Close the top of an air cylinder, and give its piston something to stop against. The cylinder drives a large vacuum valve.

The datum is the upper end of the cylinder tube, which is 304, 170 mm outside and 160 mm in the bore. The bore is already honed when the cap goes on. The piston carries a polyurethane ring, 100 mm outside and 60 mm inside, which must meet a flat face 12 mm below the datum. An air hole enters through the tube's wall, its upper edge 23 mm below the datum, and must stay open. Above the datum, 90 mm are free.

Air at 6 bar lifts the cap with 12.1 kN when the valve shuts. When it opens, the ring presses on the cap with 11.6 kN instead. Both happen 80,000 times, at up to 70 °C. The joint must be airtight and is never opened. 120 valves a year take one each.

Since the joint is never opened, I weld the cap to the tube and need neither seal nor bolts. It is turned from 304 plate, the same steel as the tube.

A spigot of 159.9 mm reaches 12 mm into the bore. Its flat end is the piston's stop, and it stays 11 mm above the air hole. It also centres the cap and backs the seam: a laser weld goes through the tube's whole 5 mm wall into the spigot. The laser puts in little heat, which spares the honed bore.

Above the tube lies a 6 mm rim, 170 mm across, with its edge rounded to R5. Rim and spigot make a plate 18 mm thick. The piston's ring bends it most, pressing on a mean circle of 80 mm: 11,640 / 4π × (1.3 ln 2 + 0.26) = 1,080 N·mm per mm, and 6 × 1,080 / 18² = 20 MPa. So stiff a plate hardly tilts at its edge, which keeps most of the bending off the seam. Its life is to be tested.

The model, in build123d:

```python
"""Cylinder cap."""

from build123d import *

EDGE = 0.5
SPIGOT_PLAY = 0.1
CYL_D = 170
CAP_T = 6
CAP_R = 5
CYL_BORE = 160
CAP_SPIGOT_H = 12


def turned(section, mode=Mode.ADD):
    """Revolves a half section of (diameter, z) about the Z axis."""
    with BuildSketch(Plane.XZ) as half:
        Polygon(*[(d / 2, z) for d, z in section], align=None)
    revolve(half.sketch, Axis.Z, mode=mode)


def ring(outside, bore, z, height, mode=Mode.ADD):
    """A ring, or with no bore a disc, from z upward."""
    turned([(bore, z), (outside, z), (outside, z + height), (bore, z + height)], mode)


def rims(piece, *places):
    """The circular edges at the given (diameter, z)."""
    return [edge for edge in piece.edges().filter_by(GeomType.CIRCLE) for d, z in places
            if abs(edge.radius - d / 2) < 0.01 and (edge.arc_center - Vector(0, 0, z)).length < 0.01]


spigot = CYL_BORE - SPIGOT_PLAY
with BuildPart() as cap:
    ring(CYL_D, 0, 0, CAP_T)
    ring(spigot, 0, -CAP_SPIGOT_H, CAP_SPIGOT_H)
    fillet(rims(cap, (CYL_D, CAP_T)), CAP_R)
    chamfer(rims(cap, (spigot, -CAP_SPIGOT_H)), EDGE)

result = cap.part
```
